A temperature probe tells an air conditioner's controller when its coil is about to freeze. The probe is a copper-cased cylinder, 5 mm across and 20 long, with its lead at one end. It can't stand brazing heat, so it needs a seat that is fixed to the coil first and takes the probe afterwards.

The seat goes on a copper tube of 6 mm diameter that has 16 mm of straight. Along that line there is free room for a length of 30 mm, and 12 mm outward from the tube's surface. The place is wet when cooling and reaches about 80 °C when heating. The coil shop stocks copper tube of 6 x 0.5 and 9.52 x 0.8 mm, and steel and aluminium sheet. One per unit, 200,000 a year.

Heat must pass from tube to probe through metal, and the joint must survive water. A short copper tube does both: it is brazed along the coil's tube, copper to copper, so nothing corrodes between them.

The stocked 6 x 0.5 mm tube has a 5 mm bore, the probe's own diameter, so the part is sawn from it, 22 mm long. That covers nearly all of the 20 mm probe; pushed in from one end, it leaves its lead end just proud. The pocket overhangs the 16 mm straight by 3 mm at each end, which does no harm, as the braze needs only the straight.

Left at 5 mm, the bore would give the probe no clearance: a saw burr, or a tube slightly under size, would keep it out. So both ends are deburred after sawing, and the bore is then opened to 5.2 mm with a drift, which soft copper allows. This spreads the outside to about 6.17 mm, well within the 12 mm of room. The pinch then takes up the 0.2 mm.

Both ends stay open, so water drains and flux can be rinsed out. The probe is pinched in place after brazing. A formed or machined holder would fit no better and would need its own tool.

The part in FreeCAD (millimetres):

```python
"""Sensor pocket."""

import FreeCAD as App
import Part
from FreeCAD import Vector

BEND_D = 6
BEND_WALL = 0.5

POCKET_LENGTH = 22
POCKET_BORE = 5.2  # for the 5 mm probe: deburr both sawn ends, then open the bore with a drift
POCKET_D = (POCKET_BORE**2 + BEND_D**2 - (BEND_D - 2 * BEND_WALL) ** 2) ** 0.5  # the drift spreads the tube, whose wall keeps its area

tube = Part.makeCylinder(POCKET_D / 2, POCKET_LENGTH)
bore = Part.makeCylinder(POCKET_BORE / 2, POCKET_LENGTH)

result = tube.cut(bore)
Part.show(result)
```
